- Carries one rear wheel of a pool robot, and passes drive from a gear to that wheel and to a belt pulley.
- Positions from the inner end of the inner bush: bush, 6 mm bore, 0 to 6; pulley with its end disc, 8 to 20; wheel hub, 28.5 to 46.9; gear, 47 to 55; outer bush, 6 mm bore, 55.4 to 59.4; a cap is screwed against the axle's end at 61.
- Pulley, wheel and gear have 8.05 mm bores with two flats, 6.1 mm apart.
- The pulley must be held endways.
- Torque 2 N m at stall, from the gear. Wheel load 50 N at 35. Gear force about 80 N. Belt pull about 105 N at 14, if all the torque goes to the belt; the pulley's pitch diameter is 38.2 mm.
- Runs wet in chlorinated water with grit, at 34 rpm.
- Two per machine, 100,000 a year.

Two newton metres have to pass through moulded bores, so the shaft is 7.95 mm with two milled flats, 6 mm apart. The flats stop at 20 and start again at 28.5. The full round left between them makes a shoulder for the pulley on one side and for the wheel on the other. An E-clip in a 5 mm groove at the pulley's inner face shuts it in.

Taking the flatted part as only a 6 mm round, 2 N m gives 47 MPa of shear. Wheel, gear and belt loads, taken as all pulling one way, bend it by roughly another 68 MPa. Stainless 316 carries both and needs no coating in the pool.

Both ends are ground to 5.9 mm for the 6 mm bushes. The flats lie just outside that diameter, so the journals stay round. An M3 thread, 9 mm deep, takes the cap's screw. The axle is turned from bar and is 61 mm long.

The part in CadQuery (millimetres):

```python
"""Rear axle.

It lies along z, which starts at the machine's middle plane: the brief's 0, the inner end of the inner bush, is at z = 119.
"""

import math
import cadquery as cq

JOURNAL_D, AXLE_D, AXLE_FLAT = 5.9, 7.95, 3  # the journals run in 6 mm bushes; two flats carry the torque
PULLEY_W = 11
OUTER_FLANGE = 1
INNER_PULLEY = 116
OUTER_PULLEY = INNER_PULLEY + PULLEY_W
PULLEY_END = OUTER_PULLEY + PULLEY_W + OUTER_FLANGE
REAR_SEAT = OUTER_PULLEY - 3
CLIP_GROOVE, CLIP_T = 5, 0.7  # DIN 6799 5
HUB_X = 147.5
GEAR_X, GEAR_W = 166, 8
AXLE_START = REAR_SEAT - 5
AXLE_END = 180
GEAR_JOURNAL = GEAR_X + GEAR_W + 0.3
THREAD_D, TAP_DRILL_D = 3, 2.5
THREAD_DEEP, TAP_DRILL_DEEP, END_CHAMFER, EDGE_BREAK = 9, 12, 0.5, 0.3


def turned(profile):
    """A (radius, height) profile, revolved about z."""
    return cq.Workplane("XZ").polyline(profile).close().revolve(360, (0, 0, 0), (0, 1, 0))


# the outside, with the clip's groove against the inner shoulder
axle = turned([
    (0, AXLE_START),
    (JOURNAL_D / 2 - END_CHAMFER, AXLE_START),
    (JOURNAL_D / 2, AXLE_START + END_CHAMFER),
    (JOURNAL_D / 2, OUTER_PULLEY - CLIP_T - 0.05),
    (CLIP_GROOVE / 2, OUTER_PULLEY - CLIP_T - 0.05),
    (CLIP_GROOVE / 2, OUTER_PULLEY),
    (AXLE_D / 2 - EDGE_BREAK, OUTER_PULLEY),
    (AXLE_D / 2, OUTER_PULLEY + EDGE_BREAK),
    (AXLE_D / 2, GEAR_JOURNAL - EDGE_BREAK),
    (AXLE_D / 2 - EDGE_BREAK, GEAR_JOURNAL),
    (JOURNAL_D / 2, GEAR_JOURNAL),
    (JOURNAL_D / 2, AXLE_END - END_CHAMFER),
    (JOURNAL_D / 2 - END_CHAMFER, AXLE_END),
    (0, AXLE_END),
])

# two flats at each end; the axle stays round between the pulley and the hub
for start, end in ((AXLE_START, PULLEY_END), (HUB_X, AXLE_END)):
    axle = axle.cut(
        cq.Workplane("XY", origin=(0, 0, start))
        .rarray(2 * AXLE_FLAT + AXLE_D, 1, 2, 1)
        .rect(AXLE_D, 2 * AXLE_D)
        .extrude(end - start)
    )

# the thread and its tap drill, a blind hole with the cone of a 140 degree drill
drill_floor = AXLE_END - TAP_DRILL_DEEP
result = axle.cut(turned([
    (0, AXLE_END),
    (THREAD_D / 2, AXLE_END),
    (THREAD_D / 2, AXLE_END - THREAD_DEEP),
    (TAP_DRILL_D / 2, AXLE_END - THREAD_DEEP),
    (TAP_DRILL_D / 2, drill_floor),
    (0, drill_floor - TAP_DRILL_D / 2 * math.tan(math.radians(20))),
]))
```
